- Closes one end of a ball slide's carriage, so that the loose parts of its tracks can't work out lengthwise. It comes off for greasing.
- Datum: the deck under the carriage, on the centre line; Y across, Z up.
- Carriage end face: Y ±25.4, Z 0.4 to 13.4, with M2.5 threads 5.5 mm deep at Y ±22, Z 7.5.
- Rail: 25.4 mm wide and 8 mm high, standing on the deck. It passes through without touching.
- To be held in: ball retainers, 0.5 mm thick and 6 mm high, at Y ±13.7, Z 4.25; and on one side a preload strip lying as far out as Y 19.
- At one end of travel a fixed boss comes within 1.15 mm of the carriage's end face.
- It carries no drive load, only the push of parts weighing a few grams.
- Wiped with isopropanol; 1,000 a year.

The plate must reach in far enough to catch a retainer whose inner face is only 0.8 mm from the rail, without rubbing on the rail.

The cutout is therefore 26.2 mm wide and reaches up to Z 8.4, which leaves 0.4 mm round the rail at the sides and top. Its edges lie at Y ±13.1, so they cover the full thickness of the retainers in their middle position. The legs continue to the carriage's sides and cover the preload strip as well.

The outline follows the carriage's end face, 50.8 x 13 mm, and stays 0.4 mm above the deck. Two 2.9 mm holes take the M2.5 screws. The plate is the same from left to right, so one part fits both ends.

With so little load, 0.5 mm of steel is enough, and it passes the boss with 0.65 mm to spare.

It is a flat shape, laser cut from DC01 sheet and blackened, so it needs no tooling.

The model, in OpenSCAD:

```openscad
// X end plate, drawn flat: x is the brief's Y and y its Z, from the same datum.
// The thickness lies along z, half to each side of the origin.

$fn = 96;

IN = 25.4;

END_THREAD_CLEAR = 2.9;
BASE_W = 2 * IN;
RAIL_H = 8;
DECK_GAP = 0.4;
END_PLATE_T = 0.5;
END_PLATE_PLAY = 0.4;
RAIL_W = 1 * IN;
SADDLE_H = 13;
SADDLE_END_SCREW_Y = 22;
SADDLE_END_SCREW_H = 7.5;

width = BASE_W;
height = SADDLE_H;
screw_side = SADDLE_END_SCREW_Y;
screw_height = SADDLE_END_SCREW_H;

// Rectangle centred in x, standing on the x axis
module rect_on_line(w, h) {
    translate([-w / 2, 0])
        square([w, h]);
}

module outline() {
    difference() {
        translate([0, DECK_GAP])
            rect_on_line(width, height);
        rect_on_line(RAIL_W + 2 * END_PLATE_PLAY, RAIL_H + END_PLATE_PLAY);
        for (x = [-screw_side, screw_side])
            translate([x, screw_height])
                circle(d = END_THREAD_CLEAR);
    }
}

linear_extrude(height = END_PLATE_T, center = true)
    outline();
```
